The hip rolls in a fork. A gear drives one side, and this plate carries the other, with a second bearing that shares the load: up to 1.7 kN, mostly up and down.

Positions are from the roll axis, on the plate's inner face, in mm. The bearing is a 6001, 28 across and 8 wide, on a 12 journal that ends 8 outward of that face. It must not move outward.

The fork's top is a plate 72 wide and 10 thick, whose end face meets this one with its middle 98.9 above the axis. It has M5 threads at ±10 and ±21 from the centre line, and 5 mm pins at ±31. The plate goes on last, over both pins and the journal at once. A small cap outside shuts off the bearing by an M3 screw 22 above the axis.

Snow and knocks are normal. Make 20 a year.

Three things have to line up at once: two pins and a bearing on its journal. One pin gets a reamed hole and the other a slot that points at it, 1 mm longer than wide. The pair then fixes the angle, but a small error in the pins' spacing can't jam the joint.

The plate is milled from 7075, 10 mm thick, and anodised. The bearing sits 8 mm deep from the inner side, and the remaining 2 mm form a lip that keeps its outer ring from moving outward.

The outline runs from a 20 mm radius round the bearing to the full 72 mm at the top, where four screws and two pins sit in a row. Between them a rounded triangular window takes out metal that does little. The two legs beside it are over 10 mm wide, so 1.7 kN gives less than 10 MPa. The cap's M3 thread sits in the bridge between bearing and window.

CAD program (CadQuery, mm):

```python
"""Idler plate. The fork's other side, with the second roll bearing.
The origin is on the roll axis, which is y and points outward; z is up. The plate's inner face lies at y = 52."""

import math
import cadquery as cq

ROLL_Z = 544  # hip roll and pitch axes above the floor
PELVIS_Z = 685  # seat of the yaw gears
CLEARANCE = {2.5: 2.9, 2.9: 3.4, 3: 3.4, 4: 4.5, 5: 5.5, 6: 6.6, 8: 9, 10: 10.5}
BEARINGS = {"688": (8, 16, 5), "6900": (10, 22, 6), "6000": (10, 26, 8), "7000": (10, 26, 8), "6001": (12, 28, 8)}  # bore, outside, width
LEAD_IN = 0.4
PLAY = 0.04  # of a pilot in its bore, on the diameter
TIGHT = 0.01  # a bearing's seat is this much under its outer ring (N7)


def polar(r, angle):
    return (r * math.cos(math.radians(angle)), r * math.sin(math.radians(angle)))


PLATE = 10  # every wall that carries a motor or a gear
GEAR_25_LENGTH = 37.1
IDLER_Y, IDLER, IDLER_R = 52, 10, 20
FORK_W = 72
YAW_Z = PELVIS_Z - GEAR_25_LENGTH - ROLL_Z  # top of the yaw plate, in the hip's frame
PIN_SLOT = 1  # floor plate, idler plate and hip tail sit on one pin in a hole, and on the other in a slot this much longer than wide
FORK_ROW, FORK_PINS = (-21, -10, 10, 21), (-31, 31)  # the same row on both sides of the fork; on the driven side the pins alone take the roll gear's peak torque, at 96 MPa
FORK_BOLT, FORK_PIN_D = 5, 5
CAP_BOLT, CAP_BOLT_SPOT = 3, (0, 22)


def belt(plane, discs):
    """What a belt would enclose round the discs (x, y, radius), which are listed anticlockwise."""
    def on_rim(disc, angle):
        x, y = polar(disc[2], angle)
        return (disc[0] + x, disc[1] + y)

    def tangent(a, b):
        return math.degrees(math.atan2(b[1] - a[1], b[0] - a[0]) - math.acos((a[2] - b[2]) / math.dist(a[:2], b[:2])))

    following = [*discs[1:], discs[0]]
    angles = [tangent(a, b) for a, b in zip(discs, following)]
    outline = cq.Workplane(plane).moveTo(*on_rim(discs[0], angles[-1]))
    for disc, after_disc, before, after in zip(discs, following, [angles[-1], *angles[:-1]], angles):
        middle = before + (after - before) % 360 / 2
        outline = outline.threePointArc(on_rim(disc, middle), on_rim(disc, after)).lineTo(*on_rim(after_disc, after))
    return outline.close()


inner = cq.Plane(origin=(0, IDLER_Y, 0), xDir=(1, 0, 0), normal=(0, -1, 0))
plate = belt(inner, [(0, 0, IDLER_R), (FORK_W / 2 - 2, YAW_Z - 2, 2), (2 - FORK_W / 2, YAW_Z - 2, 2)]).extrude(-IDLER)
window = belt(inner, [(0, 44, 12), (14, 76, 7), (-14, 76, 7)]).extrude(-IDLER)

# A bore with its lead-in; the lip behind it meets the outer ring only.
_, outside, width = BEARINGS["6001"]
seat_r = (outside - TIGHT) / 2
seat = cq.Workplane(inner).circle(seat_r).extrude(-width)
lead_in = cq.Solid.makeCone(seat_r + LEAD_IN, seat_r, LEAD_IN, cq.Vector(0, IDLER_Y, 0), cq.Vector(0, 1, 0))
lip = cq.Workplane(inner).circle((outside - 3) / 2).extrude(-IDLER)

row_z = YAW_Z - PLATE / 2
bolt_holes = cq.Workplane(inner).pushPoints([(x, row_z) for x in FORK_ROW]).circle(CLEARANCE[FORK_BOLT] / 2).extrude(-IDLER)

# A reamed hole for the first pin, and for the second a slot that points at it.
slot_x, hole_x = FORK_PINS
pin_hole = cq.Workplane(inner).center(hole_x, row_z).circle(FORK_PIN_D / 2).extrude(-IDLER)
pin_slot = (
    cq.Workplane(inner)
    .center(slot_x, row_z)
    .slot2D(PIN_SLOT + FORK_PIN_D + PLAY, FORK_PIN_D + PLAY)
    .extrude(-IDLER)
)

cap_hole = cq.Workplane(inner).center(*CAP_BOLT_SPOT).circle(CAP_BOLT / 2).extrude(-IDLER)

result = (
    plate.cut(window)
    .cut(seat)
    .cut(cq.Workplane(obj=lead_in))
    .cut(lip)
    .cut(bolt_holes)
    .cut(pin_hole)
    .cut(pin_slot)
    .cut(cap_hole)
)
```
